We need a removable cap for the opening through which a fitter fills a rotary table's gearbox with oil and looks at the worm wheel's teeth. It comes off about once a year.

The housing gives a flat seat 56 mm across, tilted 50 degrees from horizontal. Measured from that seat and its centre: a 26 mm bore, 22 mm deep with a 1 mm lead-in, and four M4 threads, 9.5 mm deep, on a 42 mm circle. The wheel's tips turn 27.5 mm below the seat.

Oil splashes inside without pressure; coolant and chips strike the outside. The cap carries no other load. Quantity: 1,200 a year.

The cap has to seal round a bore and come off without scraping away a gasket. I turn it from C45 bar and blacken it. An 8 mm spigot, 25.9 mm across, enters the 26 mm bore and stays well clear of the wheel.

The spigot carries a groove with a 23 mm floor for a 2 mm O-ring. The gland is (26 − 23)/2 = 1.5 mm deep, so the cord is squeezed by a quarter. The seal is radial and doesn't depend on how hard the screws are pulled.

The rim is 55 mm across and 6.5 mm thick. Four M4 holes are counterbored 4.3 mm, which sinks the 4 mm heads below the face, where chips can't catch, and leaves 2.2 mm under them.

CAD program (build123d, mm):

```python
"""Inspection cap."""

from math import cos, dist, radians, sin
from typing import NamedTuple
from build123d import *

Z = Vector(0, 0, 1)
CLEAR = {3: 3.4, 4: 4.5, 5: 5.5, 6: 6.6}
COUNTERBORE = {4: 8, 5: 9.5, 6: 11}
POINT = 0.3  # height of a drill's point, in diameters


class Holes(NamedTuple):
    """Like holes: their mouths, the way in, diameter and depth; pitch if tapped, sink if counterbored."""
    at: list
    way: Vector
    d: float
    depth: float
    pitch: float = 0
    sink: tuple = ()
    reamed: bool = False


def clear(at, way, m, depth, sunk=0):
    return Holes(at, way, CLEAR[m], depth, sink=(COUNTERBORE[m], sunk) if sunk else ())


def circle(d, angles, z=0):
    return [Vector(d / 2 * cos(radians(a)), d / 2 * sin(radians(a)), z) for a in angles]


def spaced(n, first=0):
    return [first + 360 * k / n for k in range(n)]


LID_D = 55
LID_T = 6.5
LID_BORE = 26
LID_CIRCLE = 42
LID_HOLES = clear(circle(LID_CIRCLE, spaced(4, 45), LID_T), -Z, 4, LID_T, 4.3)
LID = ([(LID_BORE - 0.1, -8, 0.8), (LID_BORE - 0.1, 0), (LID_D, 0, 0.3), (LID_D, LID_T, 1)], [])


class Groove(NamedTuple):
    """A ring groove: its floor's diameter, where it starts, its width, and the diameter that it is cut into."""
    floor: float
    z: float
    w: float
    mouth: float


LID_GROOVE = Groove(LID_BORE - 3, -5, 2.65, LID_BORE)


def chamfered(line, outside=True):
    """The points of a turned outline with its chamfers worked in."""
    way = -1 if outside else 1
    ends = [(line[0][0] + 10 * way, line[0][1]), *line, (line[-1][0] + 10 * way, line[-1][1])]
    points = []
    for before, (d, z, *c), after in zip(ends, line, ends[2:]):
        for to_d, to_z, *_ in (before, after) if c else ():
            share = c[0] / dist((d / 2, z), (to_d / 2, to_z))
            points.append((d + (to_d - d) * share, z + (to_z - z) * share))
        if not c:
            points.append((d, z))
    return points


def turned(outside, bore=(), grooves=()):
    inside = chamfered(bore, False) if bore else [(0, outside[0][1]), (0, outside[-1][1])]
    with BuildPart() as piece:
        with BuildSketch(Plane.XZ):
            Polygon(*[(d / 2, z) for d, z in inside[::-1] + chamfered(outside)], align=None)
            for groove in grooves:
                with Locations((groove.mouth / 2, groove.z + groove.w / 2)):
                    Rectangle(abs(groove.mouth - groove.floor), groove.w, mode=Mode.SUBTRACT)
        revolve(axis=Axis.Z)
    return piece.part


def drilled(holes):
    """Diameter and depth of the drill; under a thread it leaves two pitches for the tap's lead."""
    return round((holes.d - holes.pitch) * 20) / 20, holes.depth + 2 * holes.pitch


def drill(*groups):
    """Cuts holes in the piece being built."""
    for holes in groups:
        d, depth = drilled(holes)
        steps = sorted({(d, depth), (holes.d, holes.depth), holes.sink or (d, depth)}, reverse=True)
        line, z = [], 0
        for step_d, step_z in steps:
            if step_z > z:
                line += [(step_d, z), (step_d, step_z)]
                z = step_z
        tool = turned(line + [(0.02, z + POINT * d)] * bool(holes.depth))
        with Locations(*[Plane(p, z_dir=holes.way) for p in holes.at]):
            add(tool, mode=Mode.SUBTRACT)


with BuildPart() as cap:
    add(turned(*LID, [LID_GROOVE]))
    drill(LID_HOLES)

result = cap.part
```
